- Leads a camera's flat cable, 11.5 mm wide and 0.3 mm thick, lengthwise over a drone's power board, and keeps it off the sharp soldered pin ends.
- Datum: centre of the board's pin side, z away from the board, y along the cable.
- Board: 36 x 48 mm, with four M2 screws at (±15, ±21) that can hold this part too. The pin ends stand about 1.8 mm out of it.
- The cable is threaded in by hand and bends away past both ends of the board.
- Room: rubber dampers hang down to z = 6.7, and a metal plate lies at z = 8.4.
- Must not conduct. The only load is its own weight and the cable's in a hard landing, about 160 times gravity.
- 60 a year.

The part must insulate, and it needs closed loops for the cable. PA12 printed in powder gives both in one piece without a tool.

A strip 16 mm wide and 1.2 mm thick runs along the middle, 2.4 mm above the board so that the pin ends stay underneath. It is 54 mm long, 3 mm beyond the board at each end, and its end edges are rounded because the cable bends over them.

Two crossbars, 6 mm wide, carry the strip to the board's own screws. They stand on 5 mm posts with 2.4 mm holes, so the guide needs no fixings of its own.

Near each end a loop 3 mm wide holds the cable down. Its eye is 12.5 x 1 mm, enough to thread an 11.5 mm cable by hand. The loops end 5.8 mm above the board, 0.9 mm below the level of the dampers.

CAD program (build123d, mm):

```python
"""Cable guide. Stands on the power board's four screws. It covers the pin ends under the camera's flat cable, which is threaded through its loops."""

import math
from build123d import *

POWER_HOLES = (30, 42)
GUIDE, GUIDE_GAP, GUIDE_BAR, GUIDE_POST, GUIDE_HOLE = (16, 54, 1.2), 2.4, 6, 5, 2.4  # the flat cable's guide stands over the power board's pin ends
GUIDE_LOOP, GUIDE_LOOP_W, GUIDE_EYE = 24.5, 3, (12.5, 1)  # its two loops: from the middle, width, and the opening for the 11.5 mm cable
UP = (Align.CENTER, Align.CENTER, Align.MIN)
DOWN = (Align.CENTER, Align.CENTER, Align.MAX)
CORNERS = [(1, 1), (-1, 1), (-1, -1), (1, -1)]  # the signs of x and y in the four quarters


def fourfold(x, y):
    return [(sx * x, sy * y) for sx, sy in CORNERS]


def outline(corners):
    """A face through corners (x, y, radius), each rounded by its radius."""
    points = [Vector(x, y) for x, y, _ in corners]
    ends, edges = [], []
    for k, point in enumerate(points):
        back, ahead = (points[k - 1] - point).normalized(), (points[(k + 1) % len(points)] - point).normalized()
        radius, half = corners[k][2], math.radians(back.get_angle(ahead)) / 2
        run = radius / math.tan(half)
        ends.append((point + back * run, point + ahead * run))
        if radius:
            edges.append(Edge.make_three_point_arc(ends[k][0], point + (back + ahead).normalized() * (radius / math.sin(half) - radius), ends[k][1]))
    edges += [Edge.make_line(ends[k - 1][1], ends[k][0]) for k in range(len(points))]
    face = Face(Wire(edges))
    return face if face.normal_at().Z > 0 else -face


def flipped(corners, sx, sy):
    return [(sx * x, sy * y, r) for x, y, r in corners]


def about_y(half):
    return [*half, *flipped(half, -1, 1)[::-1]]


def bar(start, end, width, mode=Mode.ADD):
    """Adds a round-ended bar between two points to the sketch."""
    way = Vector(end) - Vector(start)
    with Locations((Vector(start) + Vector(end)) / 2):
        SlotCenterToCenter(way.length, width, rotation=math.degrees(math.atan2(way.Y, way.X)), mode=mode)


def on_top(points, z):
    return [Pos(x, y, z) for x, y in points]


def holes(places, d, depth, mode=Mode.SUBTRACT):
    with Locations(*places):
        Cylinder(d / 2, depth, align=DOWN, mode=mode)


(wide, long, thick), (x, y), top = GUIDE, (pitch / 2 for pitch in POWER_HOLES), GUIDE_GAP + GUIDE[2]
with BuildPart() as guide:
    with BuildSketch(Plane.YZ):
        add(outline(about_y([(long / 2, top, thick / 2), (long / 2, GUIDE_GAP, thick / 3)])))
    extrude(amount=wide / 2, both=True)
    with BuildSketch(Plane.XY.offset(GUIDE_GAP)):
        for s in (1, -1):
            bar((-x, s * y), (x, s * y), GUIDE_BAR)
    extrude(amount=thick)
    holes(on_top(fourfold(x, y), GUIDE_GAP), GUIDE_POST, GUIDE_GAP, Mode.ADD)
    with BuildSketch(Plane.YZ):
        with Locations(*[(s * GUIDE_LOOP, top + GUIDE_EYE[1] + thick / 2) for s in (1, -1)]):
            SlotOverall(GUIDE_LOOP_W, thick)
    extrude(amount=wide / 2, both=True)
    with Locations(*on_top(fourfold((wide + GUIDE_EYE[0]) / 4, GUIDE_LOOP), top)):
        Box((wide - GUIDE_EYE[0]) / 2, GUIDE_LOOP_W, GUIDE_EYE[1] + thick / 2, align=UP)
    holes(on_top(fourfold(x, y), top), GUIDE_HOLE, top)

result = guide.part
```
